- Lifts one corner of a quadcopter; turns clockwise, seen from above.
- Diameter: 330 mm. The next rotor, of the same size, has its axis 358 mm away.
- Duty: 41 N of lift at 8,500 rpm with about 1.15 N m; 9 N in a steady hover.
- Datum: the motor's seat, z = 0, a 21 mm face with radial grooves.
- A 5.99 mm stud rises from it; its M6 thread runs from z = 12 to 23.5 mm.
- Clamped from above by a washer, 23 mm across and 2.5 mm thick, and a lock nut 9.1 mm high, which must be fully on the thread.
- Outdoors, with knocks from grass and grit.
- 1,000 a year.

Twisted blades at this number suit an injection mould, and nylon with 30% glass is stiff yet survives knocks. Three blades share the lift. At r = 118 mm their slope gives a pitch of about 260 mm. The chord is widest near the root, about 29 mm at r = 38 to 54 mm, and the blade thins from 4.3 mm near the hub (4.8 mm along the axis) to 1.3 mm near the tip, where speed is high and bending low.

The hub is 11 mm high: with washer and nut that makes 22.6 mm, inside the stud's 23.5 mm, and the nut starts above the thread's beginning. It is 22 mm across, to cover the seat, with 1° of draft. Under the blades the lower mould half forms the wall, and a hub that widened towards the seat there too would be an undercut of up to 0.1 mm on the radius. So the wall below each blade starts 0.05 mm further out at the seat and widens upwards by 1°. It ends beside the leading edge in a step of up to 0.3 mm, which slopes down to the seat; the mould's parting line must follow it. Six pockets, 8.5 mm deep from below, keep its inner, outer and top walls to between 2.2 and 3 mm, so that it cools evenly; a rib is left behind each blade. A 1.5 mm blend eases the stress at the roots; below the blade, the wall covers up to 0.3 mm of its foot on the hub, and leaves the blade's end of it whole. The 6 mm bore is reamed, so that the propeller runs true on the stud.

The part in FreeCAD (millimetres):

```python
"""Propeller CW."""

import math
import FreeCAD as App
import Part
from FreeCAD import Vector

PROP_D, BLADES, TIP_R = 330, 3, 6.5
PROP_HUB_D, PROP_HUB_H, PROP_BORE, DRAFT = 22, 11, 6, 1  # the bore is reamed H7
CORING_W, CORING_PCD, CORING_ARC, CORING_H = 3, 13.5, 20, 8.5  # six pockets; a rib stands behind each blade
EDGE_LAND, CAMBER, ROOT_BLEND = 0.7, 0.04, 1.5
LOW_WALL, LOW_WALL_PROUD = [(-8, 0), (9.4, 0), (8.9, 7.8)], 0.05  # y, z of the hub's wall below a blade, up into its root; and how far it stands out at the seat
BLADE = [(4, 7, 6, -7, 1.5, 4.6), (22, 11, 12.2, -10.8, 0.3, 4.8), (38, 12.7, 14.1, -11.8, -1.2, 4.2), (54, 13.2, 13.7, -11.7, -1.1, 3.7), (70, 12.9, 12.4, -11, -0.2, 3.3),
         (86, 12, 10.9, -9.8, 0.9, 2.9), (102, 10.8, 9.5, -8.6, 1.7, 2.5), (118, 9.4, 8.2, -7.3, 2.3, 2.2), (134, 7.9, 7.2, -6.2, 2.8, 1.9), (150, 6.2, 6.4, -5.2, 3.4, 1.6), (166, 4.3, 5.9, -4.3, 3.9, 1.3)]
AEROFOIL = [(0, 0), (0.05, 0.48), (0.15, 0.86), (0.3, 1), (0.5, 0.88), (0.75, 0.51), (1, 0)]  # share of the chord, share of the thickness
ORIGIN, UP = Vector(0, 0, 0), Vector(0, 0, 1)


def blade_line(row, side):
    """Points from the leading to the trailing edge: the back (side 1), the face (-1) or the mean line (0)."""
    r, lead_y, lead_z, trail_y, trail_z, thick = row
    chord = lead_y - trail_y
    return [Vector(r, lead_y - u * chord, lead_z + u * (trail_z - lead_z) + 4 * CAMBER * chord * u * (1 - u) + side * (EDGE_LAND + t * (thick - EDGE_LAND)) / 2) for u, t in AEROFOIL]


def blade_section(row):
    back_points, face_points = blade_line(row, 1), blade_line(row, -1)
    back, face = Part.BSplineCurve(), Part.BSplineCurve()
    back.interpolate(Points=back_points, Parameters=[float(u) for u, _ in AEROFOIL])
    face.interpolate(Points=face_points, Parameters=[float(u) for u, _ in AEROFOIL])
    return Part.Wire([
        back.toShape(),
        Part.makeLine(back_points[-1], face_points[-1]),
        face.toShape(),
        Part.makeLine(face_points[0], back_points[0]),
    ])


def coring_slot(half_width, z):
    """The outline of a pocket that lies across the x axis."""
    radius, half_arc = CORING_PCD / 2, math.radians(CORING_ARC / 2)

    def at(r, angle, along=0):
        return Vector(r * math.cos(angle) - along * math.sin(angle), r * math.sin(angle) + along * math.cos(angle), z)

    outer, inner = radius + half_width, radius - half_width
    return Part.Wire([
        Part.Arc(at(outer, -half_arc), at(outer, 0), at(outer, half_arc)).toShape(),
        Part.Arc(at(outer, half_arc), at(radius, half_arc, half_width), at(inner, half_arc)).toShape(),
        Part.Arc(at(inner, half_arc), at(inner, 0), at(inner, -half_arc)).toShape(),
        Part.Arc(at(inner, -half_arc), at(radius, -half_arc, -half_width), at(outer, -half_arc)).toShape(),
    ])


def propeller(bored=True):
    """It turns anticlockwise, seen from above."""
    spare, slope = 2 * ROOT_BLEND, math.tan(math.radians(DRAFT))

    # the lower mould half forms the wall, so it narrows towards the seat
    corners = [Vector(0, y, z) for y, z in LOW_WALL]
    wall = Part.Face(Part.makePolygon(corners + corners[:1])).extrude(Vector(PROP_HUB_D, 0, 0))
    wall_r = PROP_HUB_D / 2 + LOW_WALL_PROUD
    wall = wall.common(Part.makeCone(wall_r, wall_r + PROP_HUB_H * slope, PROP_HUB_H).rotated(ORIGIN, UP, 180))

    # blade, with its share of the hub
    blade = Part.makeLoft([blade_section(row) for row in BLADE], True, False, False, 8)

    # the rounded tip
    tip = Part.makeBox(TIP_R + 2, 4 * TIP_R, PROP_HUB_H, Vector(PROP_D / 2 - (TIP_R + 2) / 2, -2 * TIP_R, 0))
    tip_centre = Vector(PROP_D / 2 - TIP_R, 0, 0)
    tip = tip.cut(Part.makeCylinder(TIP_R, PROP_HUB_H, tip_centre).rotated(tip_centre, UP, 180))
    blade = blade.cut(tip)

    # the seam of the hub lies opposite the blade
    hub = Part.makeCone(PROP_HUB_D / 2 + spare * slope, PROP_HUB_D / 2 - (PROP_HUB_H + spare) * slope, PROP_HUB_H + 2 * spare, Vector(0, 0, -spare))
    blade = blade.fuse(hub.rotated(ORIGIN, UP, 180))
    hub_face = [f for f in blade.Faces if isinstance(f.Surface, Part.Cone)][0]
    root = [e for e in hub_face.Edges if isinstance(e.Curve, Part.BSplineCurve)]
    blade = blade.makeFillet(ROOT_BLEND, root)

    # the blend runs out on the hub's end faces
    blade = blade.cut(Part.makeCylinder(PROP_HUB_D / 2 + ROOT_BLEND, spare, Vector(0, 0, -spare)))
    blade = blade.cut(Part.makeCylinder(PROP_HUB_D / 2 + ROOT_BLEND, spare, Vector(0, 0, PROP_HUB_H)))
    blade = blade.fuse(wall).removeSplitter()

    half_share = PROP_D * math.tan(math.radians(180 / BLADES))
    low = -PROP_HUB_H
    share = Part.Face(Part.makePolygon([
        Vector(0, 0, low),
        Vector(PROP_D, -half_share, low),
        Vector(PROP_D, half_share, low),
        Vector(0, 0, low),
    ])).extrude(Vector(0, 0, 3 * PROP_HUB_H))
    blade = blade.common(share)

    blades = [blade.rotated(ORIGIN, UP, k * 360 / BLADES) for k in range(BLADES)]
    prop = blades[0].multiFuse(blades[1:]).removeSplitter()

    narrowing = CORING_H * math.tan(math.radians(DRAFT / 2))
    pocket = Part.makeLoft([coring_slot(CORING_W / 2, 0), coring_slot(CORING_W / 2 - narrowing, CORING_H)], True, True)
    for k in range(2 * BLADES):
        middle = (k + 0.5) * 180 / BLADES
        prop = prop.cut(pocket.rotated(ORIGIN, UP, middle))
    if bored:
        prop = prop.cut(Part.makeCylinder(PROP_BORE / 2, PROP_HUB_H))
    return prop


result = propeller().mirror(ORIGIN, Vector(0, 1, 0))
Part.show(result)
```
